A robot vacuum's left wheel arm swings down 27 degrees from a pivot that lies in open half-saddles. This cap closes them from above. Datum: the pivot axis, x to the rear, y outward from the arm's inner face, z up. The pivot has a 31.6 mm sleeve from y -10 to 0 and an 8.05 mm stub from y 13.5 to 18; both narrow by 0.7 degrees a side toward their free ends. Two screw towers end at z 17, at x -21.9, y 4 and x 24.1, y 21. The raised arm's flat top is at z 16 and needs a stop near x 30, where 35 N push up; a post of the body's cover can back it there. A horn on the arm, y 11.3 to 13.5, rises past the cap from x 7 to 24.5 and swings rearward. It pulls a 7.5 mm spring at y 12.4, whose end sinks to z 15 at x 30. A microswitch with two 2 mm holes, at x 9.95 and 16.45, y 5.2, has to sit beside the horn. 50,000 a year.

I start from a flat plate, 2.4 mm thick, across the two towers and held by two screws. Two 3 mm webs hang from it with half-round saddles, of 15.95 mm radius for the sleeve and 4.15 mm for the stub, so the pivot turns with 0.13 to 0.25 mm of clearance.

The arm's stop is a pad about 1 mm high under the plate at x 29.6. It lies under the cover's post, so most of the 35 N goes straight up instead of bending the plate.

A slot lets the horn through. It is 6 mm wide at the front and 8.8 mm at the rear, where the 7.5 mm spring sinks into it as the wheel drops. Two 1.9 mm pegs on top locate the microswitch beside the horn.

Glass-filled nylon is over twice as stiff as ABS, which keeps the slotted plate from giving under knocks. Plate, saddles, pad and pegs all draw up or down, so a simple two-part injection mould makes them in one shot.

The model, in FreeCAD:

```python
"""Left pivot cap, drawn in the robot's frame: the brief's datum lies at x -54.1, y -122, z 35, and outward is -y."""

import math
import FreeCAD as App
import Part
from FreeCAD import Vector

DRAFT = 0.7
SHELL = 2.4
CLEAR = 3.2
MODULE = 0.6
SMALL = 12
GEAR_ROOM = 11.3
COVER_T = 2.2
WHEEL_TEETH = (25, 32, 38)
FINAL_TEETH = (9, 33)
FINAL_MODULE = 0.8


def stations(pairs):
    """The places of the gear axes along a case, from the motor's."""
    return [MODULE * sum(a + b for a, b in pairs[:k + 1]) / 2 for k in range(len(pairs))]


WHEEL_AXES = stations([(SMALL, z) for z in WHEEL_TEETH])
WHEEL_AXES.append(WHEEL_AXES[-1] + FINAL_MODULE * sum(FINAL_TEETH) / 2)
CASE_HALF = 16
WHEEL_X = 2
WHEEL_D = 70
AXLE_Z = WHEEL_D / 2
ARM_Y = 122
ARM_L = WHEEL_AXES[-1]
PIVOT_X = WHEEL_X - ARM_L
CAP_Z, CAP_SCREWS, ARM_STOP_X, SPRING_WAY = 52, [(-76, 126), (-30, 143)], -24.5, 8.8
HORN_FRONT = 7
SPRING_Y = ARM_Y + GEAR_ROOM + COVER_T / 2
DROP_SWITCH_X, DROP_SWITCH_Y = PIVOT_X + 13.2, ARM_Y + GEAR_ROOM - 6.12  # the lever rides on the horn's inner face, which leaves it only when the wheel hangs


def tan(angle):
    return math.tan(math.radians(angle))


def outline(corners, z):
    """A closed outline through corners (x, y)."""
    points = [Vector(x, y, z) for x, y in corners]
    return Part.makePolygon(points + points[:1])


def rect(x0, x1, y0, y1, inset=0.0):
    x0, x1, y0, y1 = x0 + inset, x1 - inset, y0 + inset, y1 - inset
    return [(x0, y0), (x1, y0), (x1, y1), (x0, y1)]


def block(x0, x1, y0, y1, z0, z1, draft=DRAFT):
    """The rectangle, true at z0, leaning inward by the draft on its way to z1."""
    inset = abs(z1 - z0) * tan(draft)
    return Part.makeLoft([outline(rect(x0, x1, y0, y1), z0), outline(rect(x0, x1, y0, y1, inset), z1)], True, True)


def disc(x, y, d, z0, z1):
    return Part.makeCylinder(d / 2, z1 - z0, Vector(x, y, z0))


def switch_pegs(x, y, z):
    """Two pegs, 6.5 apart, that locate a 13 x 6 microswitch."""
    return [disc(x + dx, y, 1.9, z - 0.5, z + 3) for dx in (-3.25, 3.25)]


def saddle(x0, x1, y0, y1, r):
    bore = Part.makeCylinder(r, 50, Vector(PIVOT_X, -150, AXLE_Z), Vector(0, 1, 0))
    return block(x0, x1, -y1, -y0, CAP_Z, AXLE_Z + 0.1).cut(bore)


def make_left_pivot_cap():
    front, beside, inner, outer = PIVOT_X + HORN_FRONT - 0.6, ARM_Y + GEAR_ROOM - 0.5, SPRING_Y - SPRING_WAY / 2, SPRING_Y + SPRING_WAY / 2
    slot = [(-22, inner), (-30, inner), (-33, beside), (front, beside), (front, outer), (-25, outer)]  # for the horn, and wider where the spring sinks into it
    plan = [(-81, 121), (-73, 112), (-35, 112), (-35, 123), (-22, 123), *slot, (-25, 147.5), (-46, 146), (-64, 141), (-81, 130)]
    cap = Part.Face(outline([(x, -y) for x, y in plan], CAP_Z)).extrude(Vector(0, 0, SHELL))

    saddles = [saddle(-72.9, -35.3, 114.2, 117.2, 15.95), saddle(-61, -47.8, 135.7, 138.7, 4.15)]
    stop_z = AXLE_Z + CASE_HALF - (beside - inner) * tan(DRAFT)
    stop = Part.makeBox(5, inner - 124, CAP_Z - stop_z, Vector(ARM_STOP_X - 2.5, -inner, stop_z))  # the arm's drafted side rests against this pad
    pegs = switch_pegs(DROP_SWITCH_X, -DROP_SWITCH_Y, CAP_Z + SHELL)
    cap = cap.multiFuse(saddles + [stop] + pegs).removeSplitter()

    for x, y in CAP_SCREWS:
        cap = cap.cut(disc(x, -y, CLEAR, 50, 56))
    return cap


result = make_left_pivot_cap()
Part.show(result)
```
